Behind this cover stands a control rack whose cables leave as one bundle, up to 140 mm wide and 170 mm high, onto a shelf outside. The opening in the cabinet's 2 mm wall is 558 mm wide and 1004 mm high, and the shelf's top lies 5 mm below it. The bundle's middle is 271 mm from the opening's left edge. The shelf lies beside it, not under it: it runs from 22 mm left of that edge to 198 mm right of it, 3 mm short of the widest bundle, and the cables turn left onto it. A frame behind the wall has six M4 threads up each side, 12 mm in from the edge, the first 12 mm up and the others at 196 mm pitch. A rubber curtain will close the space round the cables. The panel must be flush and removable; 120 a year.

A flat sheet of 554 x 1000 mm, 2 mm thick like the wall, sits flush with a 2 mm gap. It is laser-cut steel, painted, with twelve 4.5 mm holes on the frame's threads. Six screws a side keep the long edges flat.

The cable slot is 156 mm wide and 187 mm high, which leaves 8 mm on each side of the largest bundle. It runs out through the bottom edge instead of being a closed window. The cables can then lie low towards the shelf, and once the curtain is peeled off, the panel comes away over them without unplugging any.

The sheet beside the slot stays about 190 mm wide or more, so the two legs at the bottom are stiff enough to handle.

CAD program (CadQuery, mm):

```python
"""Cable panel."""

import cadquery as cq

SHEET = 2
GAP = 2  # round a flush panel
SCREW_EDGE = 12
CLEAR = {4: 4.5, 6: 6.6, 8: 9, 12: 13.5}


def middle(rect):
    return (rect[0] + rect[1]) / 2, (rect[2] + rect[3]) / 2


def extent(rect):
    return rect[1] - rect[0], rect[3] - rect[2]


def inset(rect, by):
    return rect[0] + by, rect[1] - by, rect[2] + by, rect[3] - by


def within(rect, points):
    """The points as measured from the rectangle's middle."""
    return [(u - middle(rect)[0], v - middle(rect)[1]) for u, v in points]


CABLE_OPENING, CABLE_SLOT = (1304, 1862, 1088, 2092), (1497, 1653, 1088, 1277)

opening = CABLE_OPENING
across, up = 2, 6
screw_width, screw_height = extent(inset(opening, SCREW_EDGE))

# A flat blank about its middle, its outer face on z = 0
result = (
    cq.Workplane("XY")
    .rect(*extent(inset(opening, GAP)))
    .extrude(-SHEET)
    .pushPoints(within(opening, [middle(CABLE_SLOT)]))
    .rect(*extent(CABLE_SLOT))
    .cutThruAll()
    # Screws evenly spaced round the opening
    .rarray(screw_width / (across - 1), screw_height / (up - 1), across, up)
    .circle(CLEAR[4] / 2)
    .cutThruAll()
)
```
